Sixteen of these bars, four in each pole shoe of an alternator's rotor, link two end plates into a cage whose induced currents damp swings of the rotor when the load jumps. Each bar passes a 10.2 mm hole, 202 mm from the shaft's axis, through a laminated core 460 mm long and through a 5 mm aluminium plate lying on each end of the core, and it must conduct well into both plates. Insulating blocks begin 11 mm beyond the core's ends, the rotor turns at 1,500 rpm and must survive 120% of that, and 4,800 bars are needed a year.

The bar has to conduct along its length and join two aluminium plates without a poor contact. I make it of aluminium 1350, the conductor grade, because it can be TIG-welded straight to the plates. Copper conducts better but doesn't fusion-weld soundly to aluminium.

Round rod of 10 mm needs no work but sawing. It has 0.1 mm of play all round in the 10.2 mm hole, so that it slides through 460 mm of stacked sheets.

The length is 476 mm, 8 mm beyond the core at each end. Five of these lie in the plate and 3 mm stand out as metal for the weld. Another 3 mm stay free before the insulating blocks.

At 120% speed a bar of 0.10 kg pulls outward with 0.10 x 0.202 x 188² = 710 N. The core supports it along nearly all its length, so it hardly bends.

The part in build123d (millimetres):

```python
"""Damper bar."""

from build123d import *

Z = Vector(0, 0, 1)
CORE_Z0 = 305
CORE_Z1 = 765


def size(span):
    return span[1] - span[0]


def rods(points, way, d, length, mode=Mode.ADD):
    with Locations(*[Plane(p, z_dir=way) for p in points]):
        Cylinder(d / 2, length, align=(Align.CENTER, Align.CENTER, Align.MIN), mode=mode)


CORE_ZS = (CORE_Z0, CORE_Z1)
DAMPER_D = 10
DAMPER_OVER = 8

with BuildPart() as bar:
    rods([(0, 0, 0)], Z, DAMPER_D, size(CORE_ZS) + 2 * DAMPER_OVER)

result = bar.part
```
